On the left shoulder of a cleaning robot, a depth camera has to watch the floor beside the machine, looking about 47 degrees below the horizontal and a little forward. It needs a housing outside the curved hood, 300 a year. The housing's middle lies 1,034 mm above the floor, over a 100 mm hole through which the camera and its steel bracket reach; it may extend at most 336 mm from the machine's centreline. A 62 x 26 x 2 mm pane closes the view from inside. Hands and trolleys will brush against it.

The hood's side faces outward, so the housing must stand off far enough to hold a window that looks down. I make it a shallow cone with a flat face 102 mm across, about 40 mm proud of the hood, and widening to some 150 mm at its root. Its outer face stays within 300 mm of the centreline, and the sloping flank lets a trolley slide past.

A notch cut into the lower front of the cone carries the window at the camera's angle. Formed sheet couldn't follow so sharp a notch, so the pod is injection moulded in ABS with a 2.5 mm wall. The notch's sides and the window's opening are tapered for release.

The rear edge is shaped to the hood's own curve with 0.12 mm for adhesive. It covers the 100 mm hole with a wide margin. The camera hangs on its own bracket, so a knock on the pod doesn't shift its aim.

CAD program (build123d, mm):

```python
"""Left pod. Its origin is the middle of the flat face: z points out of the machine's left side, 7 degrees above the horizontal, x to the rear and y up.
POD_AT and the hood's curve are in the machine's axes: x to its left from the centreline, y to the rear, z up from the floor."""

import math
from bisect import bisect
from functools import cache
from build123d import *

WAIST = 40  # y of the widest line
BODY = [  # z, front, fullness in front, fullness behind
    (240, -350, 5.9, 4.6), (400, -351, 5.4, 4.5), (570, -342, 4.7, 4.35), (760, -324, 3.9, 4.2), (950, -308, 3.25, 4.1), (1200, -284, 2.4, 3.55)]
FLANK_AT, SIDE_LEAN, BACK_AT, REAR_LEAN = (240, 324), 3.7, (570, 370), 7  # z and half width, z and y of the back; both lean in, and more so at the top
SHOULDER = 9
SHOULDER_NOSE = 3


def through(table, x, column=1):
    """A smooth curve through a table's rows that never overshoots them."""
    k = min(max(bisect(table, (x,)) - 1, 0), len(table) - 2)
    rate = lambda i: (table[i + 1][column] - table[i][column]) / (table[i + 1][0] - table[i][0])

    def slope(i):
        p, q = rate(max(i - 1, 0)), rate(min(i, len(table) - 2))
        return 2 * p * q / (p + q) if p * q > 0 else 0

    h, a, b = table[k + 1][0] - table[k][0], table[k][column], table[k + 1][column]
    t = (x - table[k][0]) / h
    if not 0 <= t <= 1:
        return a + t * h * slope(k) if t < 0 else b + (t - 1) * h * slope(k + 1)
    return (1 + 2 * t) * (1 - t) ** 2 * a + t * (1 - t) ** 2 * h * slope(k) + t * t * (3 - 2 * t) * b + t * t * (t - 1) * h * slope(k + 1)


def ease(t):
    t = min(max(t, 0), 1)
    return t * t * (3 - 2 * t)


def ramp(t, soft):
    """Nought below zero and t above it, with a rounded knee."""
    return max(t, 0) if abs(t) >= soft else (t + soft) ** 2 / (4 * soft)


def girth(z):
    """Half width, front, rear and the two fullnesses of the body at a height."""
    top = ramp(z - 1000, 120)
    half = FLANK_AT[1] - math.tan(math.radians(SIDE_LEAN)) * (z - FLANK_AT[0]) - 0.065 * top
    rear = BACK_AT[1] - math.tan(math.radians(REAR_LEAN)) * (z - BACK_AT[0]) - 0.1 * top - 0.036 * ramp(530 - z, 60)
    return half, through(BODY, z), rear, through(BODY, z, 2), through(BODY, z, 3)


def steps(*marks):
    """From, step, to, step, to ...: evenly spaced values."""
    out = [marks[0]]
    for step, to in zip(marks[1::2], marks[2::2]):
        start, count = out[-1], max(round(abs(to - out[-1]) / step), 1)
        out += [start + (to - start) * k / count for k in range(1, count + 1)]
    return out


def plan(u, half, front, rear, n_front, n_rear, inset=0):
    """x, y on a rounded outline."""
    s, c = math.sin(math.radians(u)), math.cos(math.radians(u))
    depth, n = (WAIST - front, n_front) if c > 0 else (rear - WAIST, n_rear)
    r = (abs(s) ** n + abs(c) ** n) ** (-1 / n)
    return (half - inset) * r * s, WAIST - (depth - inset) * r * c


def off_nose(u):
    return abs((u + 180) % 360 - 180)


def dome(u, z, inset=0, share=1):
    """A point of the plain hood; with a smaller share of the shoulder's step, of the body under it."""
    inset += share * (SHOULDER_NOSE + (SHOULDER - SHOULDER_NOSE) * ease(off_nose(u) / 70))
    return (*plan(u, *girth(z), inset), z)


def inward(surface, u, v, depth=0):
    """The point that lies depth under a surface, and the outward normal there."""
    at = lambda du, dv: Vector(surface(u + du, v + dv))
    dv = max(0.002, abs(v) / 2000)
    normal = (at(0.05, 0) - at(-0.05, 0)).cross(at(0, dv) - at(0, -dv)).normalized()
    return at(0, 0) - normal * depth, normal


@cache
def normals(surface, us, v):
    return [inward(surface, u, v) for u in us]


def skin(surface, us, vs, depth, ring=False):
    """The face that lies depth under a surface, lofted through one section for each v."""
    rows = [normals(surface, tuple(us[:-1] if ring else us), v) for v in vs]
    face = Shell.make_loft([Wire(Edge.make_spline([p - n * depth for p, n in row], periodic=ring, parameters=us)) for row in rows]).face()
    cubic = face.geom_adaptor().VDegree() <= 3  # only a cubic loft stays fair between its sections
    return face if cubic else skin(surface, us, [vs[0], (vs[0] + vs[1]) / 2, *vs[1:]], depth, ring)


def trimmed(blank, *keep, less=()):
    with BuildPart() as piece:
        add(blank)
        for cutter in keep:
            add(cutter, mode=Mode.INTERSECT)
        for cutter in less:
            add(cutter, mode=Mode.SUBTRACT)
    return piece.part


UP = (0, 0, 1)
POD_AT, POD_LEAN, POD_TURN, POD_D, POD_FACE, POD_WALL = (291, -106, 1034), 7, 19, 152, 102, 2.5


def aim(at, axis, x=None):
    """A place with its z along an axis."""
    return Plane(Vector(at), x_dir=x, z_dir=Vector(axis)).location


POD = Pos(POD_AT) * Rot(0, -POD_LEAN, 0) * Plane.YZ.location
POD_WINDOW = POD * Rot(0, 0, -POD_TURN) * Pos(-3, -44, -13) * Rot(58, 0, 0)


def outline_face(points):
    """A face through corners (x, y) or (x, y, radius)."""
    if isinstance(points, Face):
        return points
    face = Face(Wire.make_polygon([p[:2] for p in points]))
    for x, y, *r in points:
        if r and r[0]:
            face = face.fillet_2d(r[0], [face.vertices().sort_by_distance((x, y, 0))[0]])
    return face if face.normal_at().Z > 0 else -face


def lathe_body(outside, inside=None):
    bore = inside[::-1] if inside else [(0, outside[-1][1]), (0, outside[0][1])]
    with BuildPart(mode=Mode.PRIVATE) as body:
        with BuildSketch(Plane.XZ):
            add(outline_face([(d / 2, z) for d, z in outside + bore]))
        revolve(axis=Axis.Z)
    return body.part


def splined(body):
    """The same body in splines, for cutting a sculpted wall."""
    return body.solid().transform_geometry(Matrix())


def tapered(place, width, height, r, depth, taper):
    with BuildPart(mode=Mode.PRIVATE) as body:
        with BuildSketch(Plane(place)):
            RectangleRounded(width, height, r)
        extrude(amount=depth, taper=taper)
    return body.part


def sight(window):
    """The core for a camera's opening in a slanted wall: it draws along z, toward the inside."""
    upright = aim(window.position + (0, 0, 11), UP, window.x_axis.direction)
    return tapered(upright, 54, 17 * window.z_axis.direction.Z, 3, -28, -1.5)


def pod_body(wall):
    """The left pod's cone and the notch for its window, a wall's depth under their faces."""
    slim = 2.15 * wall
    cone = [(POD_D + 2.5 - slim, -80), (POD_D - slim, -52), (POD_D - 14 - slim, -29 - wall / 4), (POD_FACE + 6 - slim, -3 - 0.7 * wall), (POD_FACE - wall, -wall)]
    notch = tapered(POD.inverse() * POD_WINDOW * Pos(0, 22, -wall), 74 + 2 * wall, 76 + 2 * wall, 8 + wall, 80, -3)
    return trimmed(splined(lathe_body(cone)), less=[notch])


def pod_seat():
    return POD.inverse() * skin(dome, steps(36, 3, 93), steps(920, 15, 1145), -0.12)


@cache
def make_pod(side):
    if side < 0:
        return mirror(make_pod(1), Plane.YZ)
    with BuildPart() as pod:
        add(pod_body(0))
        add([pod_body(POD_WALL), sight(POD.inverse() * POD_WINDOW)], mode=Mode.SUBTRACT)
        split(bisect_by=pod_seat(), keep=Keep.TOP)
    return pod.part


result = make_pod(1)
```
